- Job: braces the lower end of a lunar rover's end frame against the middle of its body, so that the wheel can't swing fore and aft.
- Datum: the upper eye. The lower eye lies 123.5 mm outward and 51 mm down, in the same upright plane.
- At each eye an M2 screw crosses a slot 3.1 mm wide. The upper slot has its roof 5.5 mm above the eye, and its cheeks end 5 mm outward of it. The lower slot's floor is 5.5 mm below the eye; its cheeks end 3.5 mm inward of it.
- Both slots are already fixed in place when this part goes in. The upper is open below, the lower above.
- A wheel turns 7 mm to one side of the plane.
- Load: 150 N, push or pull, at launch.
- Vacuum, dust, wide temperature swings.
- 40 a year.

The eyes are √(123.5² + 51²) = 133.6 mm apart, and the load is small. A 6 mm rod of 6061 buckles only at about 2.4 kN, so the ends decide the diameter, not the length.

Each end is milled to a 3 mm tang for the 3.1 mm slot. Across the 2.2 mm eye about 10.6 mm² remains: 150 / 10.6 = 14 MPa. A thinner rod would leave little metal beside the eye. The flats reach 7.5 mm inward from each eye, so the full round stays clear of the cheeks. The ends stop 3.5 mm past the eyes, short of roof and floor, which lets the part turn about its middle into both slots.

I saw it from solid rod and mill both ends. A 6 x 4 tube with bonded ends would save about 4 g each and add two glued joints to the load path.

The part in build123d (millimetres):

```python
"""Strut, laid level: the upper eye is the origin, x runs to the lower eye, and y runs along the screws."""

from build123d import *

WHEEL_R = 98  # over the grousers, and the height of the axles
AXLE_X = 152
TRAY_Z = 192.5  # underside of the tray
STRUT_PIN = (-18.5, 33.5)
STRUT_D = 6
TANG_T = 3
TANG_L = 7.5
STRUT_END = 3.5
STRUT_EYE = 2.2
APEX_PIN_X, APEX_PIN_DROP = 10, 10
STRUT_TOP = Vector(APEX_PIN_X, 0, TRAY_Z - APEX_PIN_DROP)
STRUT_RUN = Vector(AXLE_X + STRUT_PIN[0], 0, WHEEL_R + STRUT_PIN[1]) - STRUT_TOP
STRUT_L = STRUT_RUN.length
UP = (Align.CENTER, Align.CENTER, Align.MIN)


def facing(at, way):
    """The place at a point whose z looks that way."""
    return Plane(origin=at, z_dir=way).location


with BuildPart() as strut:
    with Locations(Pos(-STRUT_END, 0, 0) * Rot(0, 90, 0)):
        Cylinder(STRUT_D / 2, STRUT_L + 2 * STRUT_END, align=UP)
    with Locations([(x, side * (TANG_T + STRUT_D) / 2) for x in (0, STRUT_L) for side in (-1, 1)]):
        Box(2 * TANG_L, STRUT_D, STRUT_D, mode=Mode.SUBTRACT)
    with Locations([facing((x, 0, 0), (0, 1, 0)) for x in (0, STRUT_L)]):
        Cylinder(STRUT_EYE / 2, STRUT_D, mode=Mode.SUBTRACT)

result = strut.part
```
